A fan motor's spinning rotor and its circuit board need a closed housing that keeps out lint and fingers. Depths run back from the flat mounting plate, 86 mm across, that the housing closes against. The board is 68 mm across, 11.7 to 13.3 mm deep; the rotor is 65.8 mm across and the shaft ends at 38.3 mm. The housing may reach 46 mm. Angles run anticlockwise from the lead, seen from the plate's front. Steel tabs 4.5 mm wide and 1.21 mm thick stand back from the plate at 80°, 200° and 320°, from a radius of 41.5 mm, ready to be folded inward. M4 heads or nuts lie on the plate at 20°, 140° and 260°, on a 44 mm radius. The lead leaves at 0° through a rubber wedge, 7 mm wide at 8.3 mm depth and widening 12° a side toward the plate. It can pull outward with 40 N. Yearly need: 300,000.

A deep closed can at this volume is a drawn part, so I use 0.91 mm galvanised strip. The blank is about 137 mm for a 72 mm mean diameter. That ratio of 1.9 is close to what one draw can do, so I plan two.

The outside is 73 mm across, which leaves 2.7 mm round the rotor and 1.6 mm round the board. At 40.8 mm deep, the back clears the shaft's end by 1.6 mm.

The rim turns out to 85.6 mm to give the tabs something to grip. Its three slots are 4.8 mm wide, 0.15 mm clear on each side of a tab, so the tabs locate the cover before they are folded. Three 9 mm round reliefs let an M4 head or nut lie flat on the plate.

The lead's notch flares 12° a side like its wedge. It finds the rubber easily and tightens on it only when the rim is home.

CAD program (FreeCAD, mm):

```python
"""Cover. The rim's front face lies at z = 0 and the lead's notch on +x."""

import math

import FreeCAD as App
import Part
from FreeCAD import Vector

FLANGE_T = 1.21  # 18 gauge strip
EAR_ANGLE = 90  # the first of three
MOUNT_HOLE_R = 44
TAB_ANGLE = EAR_ANGLE + 60
TAB_W = 4.5
TAB_FOLD_R = 41
COVER_D = 73
COVER_T = 0.91  # 20 gauge strip
COVER_BACK = 42  # behind the flange's front face
COVER_BEND = 3
RIM_D = 85.6
RIM_BEND = 2
RIM_RELIEF_D = 9  # an M4 head or nut at an inner mounting hole lies flat on the flange
TAB_PLAY = 0.15
LEAD_ANGLE = -50
NOTCH_W = 7  # at its floor
NOTCH_FLARE = 12  # degrees a side
NOTCH_Z = -9.5
NOTCH_CORNER = 1
GROMMET_IN_R = 33.3
GROMMET_SQUEEZE = 0.5  # the crimped cover presses it onto the flange
COVER_H = COVER_BACK - FLANGE_T
NOTCH_DEPTH = -NOTCH_Z - FLANGE_T


def tan(degrees):
    return math.tan(math.radians(degrees))


def line(start, end):
    return Part.LineSegment(start, end).toShape()


def fillet_polyline(points, radii):
    """Edges of an open polyline, with a radius for each inner corner."""
    edges, start = [], points[0]
    for before, corner, after, radius in zip(points, points[1:], points[2:], radii):
        back = (before - corner).normalize()
        ahead = (after - corner).normalize()
        half = back.getAngle(ahead) / 2
        setback = radius / math.tan(half)
        first, last = corner + back * setback, corner + ahead * setback
        middle = corner + (back + ahead).normalize() * (radius / math.sin(half) - radius)
        edges += [line(start, first), Part.Arc(first, middle, last).toShape()]
        start = last
    return edges + [line(start, points[-1])]


def cover_line(outward, reach):
    """Corners and bend radii of the cover's section, at a depth outward from its inside."""
    r, floor = COVER_D / 2 - COVER_T + outward, COVER_T - COVER_H - outward
    points = [Vector(x, 0, z) for x, z in ((0, floor), (r, floor), (r, -outward), (reach, -outward))]
    return points, [COVER_BEND + outward, RIM_BEND + COVER_T - outward]


def notch_outline():
    """The lead's notch, seen from outside. It flares toward the rim, so it finds the grommet and closes on it only when home."""
    floor, mouth = (NOTCH_W / 2 + (NOTCH_DEPTH + z) * tan(NOTCH_FLARE) for z in (-NOTCH_DEPTH, GROMMET_SQUEEZE))
    points = [
        Vector(GROMMET_IN_R, -mouth, GROMMET_SQUEEZE),
        Vector(GROMMET_IN_R, -floor, -NOTCH_DEPTH),
        Vector(GROMMET_IN_R, floor, -NOTCH_DEPTH),
        Vector(GROMMET_IN_R, mouth, GROMMET_SQUEEZE),
    ]
    edges = fillet_polyline(points, [NOTCH_CORNER, NOTCH_CORNER])
    return Part.Face(Part.Wire(edges + [line(points[-1], points[0])]))


inside, inside_radii = cover_line(0, RIM_D / 2)
outside, outside_radii = cover_line(COVER_T, RIM_D / 2)
section = Part.Wire(
    fillet_polyline(inside, inside_radii)
    + [line(inside[-1], outside[-1])]
    + fillet_polyline(outside[::-1], outside_radii[::-1])
    + [line(outside[0], inside[0])]
)
cover = Part.Face(section).revolve(Vector(0, 0, 0), Vector(0, 0, 1), 360)

slot_w = TAB_W + 2 * TAB_PLAY
slot = Part.makeBox(5, slot_w, COVER_T, Vector(TAB_FOLD_R, -slot_w / 2, -COVER_T))
relief = Part.makeCylinder(RIM_RELIEF_D / 2, COVER_T, Vector(MOUNT_HOLE_R, 0, -COVER_T))
cutters = []
for turn in (0, 120, 240):
    cutters.append(slot.rotated(Vector(0, 0, 0), Vector(0, 0, 1), TAB_ANGLE - LEAD_ANGLE + turn))
    cutters.append(relief.rotated(Vector(0, 0, 0), Vector(0, 0, 1), EAR_ANGLE - LEAD_ANGLE + turn))
cutters.append(notch_outline().extrude(Vector(RIM_D / 2, 0, 0)))

result = cover.cut(cutters)
Part.show(result)
```
